Please design the lid of a small motor control box. It also serves as the operator's panel.

The box has a recess of 33.2 x 55.2 mm, 2 mm deep, with 1.5 mm corners. Take its centre as the origin, x across and y along. M2 threads wait at x = ±13.4, y = ±24.4.

Three panel parts hang from the lid, each held by its own nut:

- a speed potentiometer with an M7 bush, 3.8 mm long, at (-7, 4.7), its nut 1.6 mm thick;
- a toggle switch with an M5 bush, 5.6 mm long, at (6, 4.7), its nut 1.6 mm thick;
- a supply socket with an M8 bush, 5.3 mm long, at (-6.2, -10), its nut 1.6 mm thick.

These positions are fixed by the wiring underneath. The lid takes finger forces and the pull of a plug. Its surface should be flush with the box, with nothing to catch a sleeve. Ten a year.

A flat plate does the whole job. I laser-cut it from 2 mm 5052 sheet, which fills the recess to the rim and stays stiff under a plug's pull. There are no bends.

The outline is 32.9 x 54.9 mm with 1.5 mm corners. That leaves 0.15 mm all round, so the lid drops in and the recess locates it.

The panel holes are 7.3, 5.3 and 8.3 mm, each 0.3 mm over its bush. The potentiometer has the shortest bush: 3.8 - 2 - 1.6 leaves 0.2 mm above its nut, so the sheet can't be much thicker.

The four 2.4 mm screw holes are countersunk to 4.5 mm after cutting, so the M2 heads lie flush. At the long edges 0.8 mm of metal remains beside each countersink.

The model, in build123d:

```python
"""Box lid."""

from build123d import *

M2, M3, M4, M5 = (2, 0.4, 1.6), (3, 0.5, 2.5), (4, 0.7, 3.3), (5, 0.8, 4.2)
UNC = (6.35, 1.27, 5.1)  # 1/4-20
CLEAR = {M2: 2.4, M3: 3.4, M4: 4.5, M5: 5.5, UNC: 6.8}
SINK = {M2: 4.5, M4: 9}  # countersinks
BOX_W = 35
BOX_L = 57
BOX_CORNER = 1.5
LID_T, LID_RIM = 2, 0.9
LID_SCREWS = [(x, y) for x in (-13.4, 13.4) for y in (-24.4, 24.4)]
POT, TOGGLE, SOCKET = (-7, 4.7), (6, 4.7), (-6.2, -10)
POT_BUSH = (7, 0.75)
TOGGLE_BUSH = (5, 0.5)
SOCKET_BUSH = (8, 0.75)
CUT = Mode.SUBTRACT
LID_W, LID_L = BOX_W - 2 * LID_RIM, BOX_L - 2 * LID_RIM
LID_HOLES = [(POT, POT_BUSH[0] + 0.3), (TOGGLE, TOGGLE_BUSH[0] + 0.3), (SOCKET, SOCKET_BUSH[0] + 0.3)]


def lid_outline():
    with BuildSketch() as outline:
        RectangleRounded(LID_W - 0.3, LID_L - 0.3, BOX_CORNER)
        for centre, d in LID_HOLES:
            with Locations(centre):
                Circle(d / 2, mode=CUT)
    return outline.sketch


with BuildPart() as lid:
    extrude(lid_outline(), amount=LID_T)
    with Locations(*[(x, y, LID_T) for x, y in LID_SCREWS]):
        CounterSinkHole(CLEAR[M2] / 2, SINK[M2] / 2, counter_sink_angle=90)

result = lid.part
```
